- Two of these hold an NH1 fuse by its grip lugs in a switch's cover and draw it out of its jaws.
- Datum: midway between two plastic screw posts, at their ends. The fuse slides in toward -x.
- Posts: at y ±16, for 3 mm countersunk screws with 5.5 mm heads.
- Lug: neck 6 mm wide (y) and 3 mm thick (x). Its head, up to 25 mm wide, lies on the posts' side of the plate. Fully in, the neck's leading face must stop at about x -3.7.
- Load: 175 N from the head, pulling away from the posts.
- The fuse's body comes within 2 mm of the posts' ends. A locating pip stands at x -10.7. Room across is 52 mm.
- 120,000 a year.

Only 2 mm lies between posts and fuse body, so the plate must be thin and stiff: 1.5 mm steel, stamped and zinc plated. The countersinks keep the screw heads off the fuse.

A 6.4 mm slot takes the neck and ends at x -4. Its 0.8 mm corner radii stop the neck's edges about 0.3 mm sooner, where it should rest. The mouth flares to over 13 mm to guide the lug in by feel. The plate is 44 mm wide at the back and tapers to 40 mm at the mouth, which leaves 4.9 mm beyond each screw's centre.

Behind the slot 6.5 mm of steel remains, and that is the weak section. If the plate simply rested on its screws, half the load, 87.5 N, acting 8 mm from each would give 700 Nmm. Over 6.5 x 1.5² / 6 = 2.4 mm³ that is about 290 MPa, above this steel's yield. The clamped ends relieve it by an unknown share, so a pull test at 175 N must decide.

The model, in OpenSCAD:

```openscad
// Lug plate.

$fn = 96;

LUG_SLOT = 6.4;
LUG_SLOT_END = -4;
PLATE = [-10.5, 8];
PLATE_WIDE = 44;
PLATE_THICK = 1.5;
POST_Y = 16;
PLATE_HOLE = 3.4;
PLATE_SINK = 5.5;
eps = 0.01;

// Corners [x, y, radius] of a lug plate, whose flared slot takes the neck of an NH1 grip lug.
half = [
    [LUG_SLOT_END, LUG_SLOT / 2, 0.8],
    [PLATE[1] - 5, LUG_SLOT / 2, 3],
    [PLATE[1], LUG_SLOT / 2 + 3.5, 3],
    [PLATE[1], PLATE_WIDE / 2 - 2, 2],
    [PLATE[0], PLATE_WIDE / 2, 2]
];
lug_plate_outline = concat(
    half,
    [for (i = [len(half) - 1 : -1 : 0]) [half[i][0], -half[i][1], half[i][2]]]
);

function xy(corner) = [corner[0], corner[1]];
function unit(v) = v / norm(v);

// Points of the arc of radius r that rounds corner p between its neighbours a and b.
function arc(a, p, b, r) =
    let (
        u = unit(a - p),
        v = unit(b - p),
        h = acos(u * v) / 2,
        centre = p + unit(u + v) * r / sin(h),
        from = p + u * r / tan(h) - centre,
        start = atan2(from[1], from[0]),
        turn = sign(u[1] * v[0] - u[0] * v[1]) * (180 - 2 * h),
        steps = ceil($fn * abs(turn) / 360)
    )
    [for (i = [0 : steps])
        centre + r * [cos(start + turn * i / steps), sin(start + turn * i / steps)]];

module blank(corners) {
    n = len(corners);
    polygon([
        for (i = [0 : n - 1])
            each arc(xy(corners[(i + n - 1) % n]), xy(corners[i]),
                     xy(corners[(i + 1) % n]), corners[i][2])
    ]);
}

// Through hole with a 90 degree countersink, its top at z = 0.
module countersink_hole() {
    sink = (PLATE_SINK - PLATE_HOLE) / 2;
    translate([0, 0, -PLATE_THICK - eps])
        cylinder(d = PLATE_HOLE, h = PLATE_THICK + 2 * eps);
    translate([0, 0, -sink])
        cylinder(r1 = PLATE_HOLE / 2, r2 = PLATE_SINK / 2 + eps, h = sink + eps);
}

difference() {
    linear_extrude(PLATE_THICK)
        blank(lug_plate_outline);
    for (side = [-1, 1])
        translate([0, side * POST_Y, PLATE_THICK])
            countersink_hole();
}
```
